The outer ring of a servo motor's stator closes the magnetic path behind twelve wound teeth, and holds the stator in its housing against 1.91 N m. Sizes are from the motor's axis.

Inside: teeth every 30 degrees, 4.2 mm wide, tips at radius 24.6 mm with corners rounded to 0.2 mm, each bringing 1.7 T. The flat outer faces of the bobbins stand at 23.9 mm and must be trapped. The ring stack is pushed on along the axis at 180 °C while the teeth are cold, and must grip them when it cools.

Outside: an aluminium housing bored 54.000 to 54.019 mm, fitted at 180 °C. In service it outgrows the iron by 0.04 mm. The fitting nest must be able to feel which way the stator is turned.

A motor takes 87 sheets in a stack of about 30.5 mm, so plan for 4,350,000 a year.

Grip at both edges decides this sheet, and the alternating field its material: M270-35A, 0.35 mm, punched.

The outside is 54.1 mm, held between 54.065 and 54.145. The smallest sheet in the largest bore is 0.046 mm tight and so still just grips when the housing has outgrown it by 0.04 mm. The hot housing opens by 0.20 mm and takes the largest.

The inside is a twelve-sided opening with flats at 24 mm, 0.1 mm clear of the bobbins. Notches with floors at 24.58 mm take the tooth tips. At 180 °C they grow by 24.58 x 0.000012 x 160 = 0.047 mm and clear the tips by about 0.03; cold, they are 0.02 mm tight. Each flank has 0.03 mm of play.

Between teeth 2.2 mm of iron remains, a little more than the half tooth width whose flux it carries. A groove 2 mm wide in the rim, behind one tooth, gives the nest its direction.

The model, in CadQuery:

```python
"""Yoke lamination."""

import math
import cadquery as cq

TEETH = 12
STATOR_D = 54
SHRINK = 0.1  # the smallest yoke stays tight in the largest bore when the housing runs at 95 C
SHEET = 0.35
TOOTH_W = 4.2
TOOTH_TIP = 24.6
TOOTH_PRESS = 0.02  # on each tooth's tip; the yoke goes on at 180 C, when it clears the tips by 0.03
TOOTH_PLAY = 0.03  # at each flank, in its notch of the yoke
YOKE_FLAT = 24
YOKE_GROOVE = (2, 0.5)  # width, depth from the 54 mm seat: shows the fitting nest which way the stator is turned
PUNCH_R = 0.2


def polar(radius, angle):
    return radius * math.cos(math.radians(angle)), radius * math.sin(math.radians(angle))


def turned(point, angle):
    """A corner (x, y), turned about the origin."""
    c, s = polar(1, angle)
    return point[0] * c - point[1] * s, point[0] * s + point[1] * c


TOOTH_ANGLES = [360 / TEETH * k for k in range(TEETH)]


def round_the_stator(half_tooth, *between):
    """Corners all round: half a tooth, mirrored, and any corner between it and the next."""
    one = [(x, -y) for x, y in half_tooth] + half_tooth[::-1] + list(between)
    return [turned(corner, a) for a in TOOTH_ANGLES for corner in one]


HALF_PITCH = math.pi / TEETH
YOKE_CORNERS = round_the_stator([(x, TOOTH_W / 2 + TOOTH_PLAY) for x in (YOKE_FLAT, TOOTH_TIP - TOOTH_PRESS)], (YOKE_FLAT, YOKE_FLAT * math.tan(HALF_PITCH)))

opening = cq.Workplane("XY").polyline(YOKE_CORNERS).close().extrude(SHEET).edges("|Z").fillet(PUNCH_R)
groove = (
    cq.Workplane("XY")
    .center(0, -STATOR_D / 2)
    .rect(YOKE_GROOVE[0], 2 * YOKE_GROOVE[1])
    .extrude(SHEET)
    .edges("|Z")
    .fillet(PUNCH_R)
)

lamination = cq.Workplane("XY").circle((STATOR_D + SHRINK) / 2).extrude(SHEET).cut(opening).cut(groove)

result = lamination
```
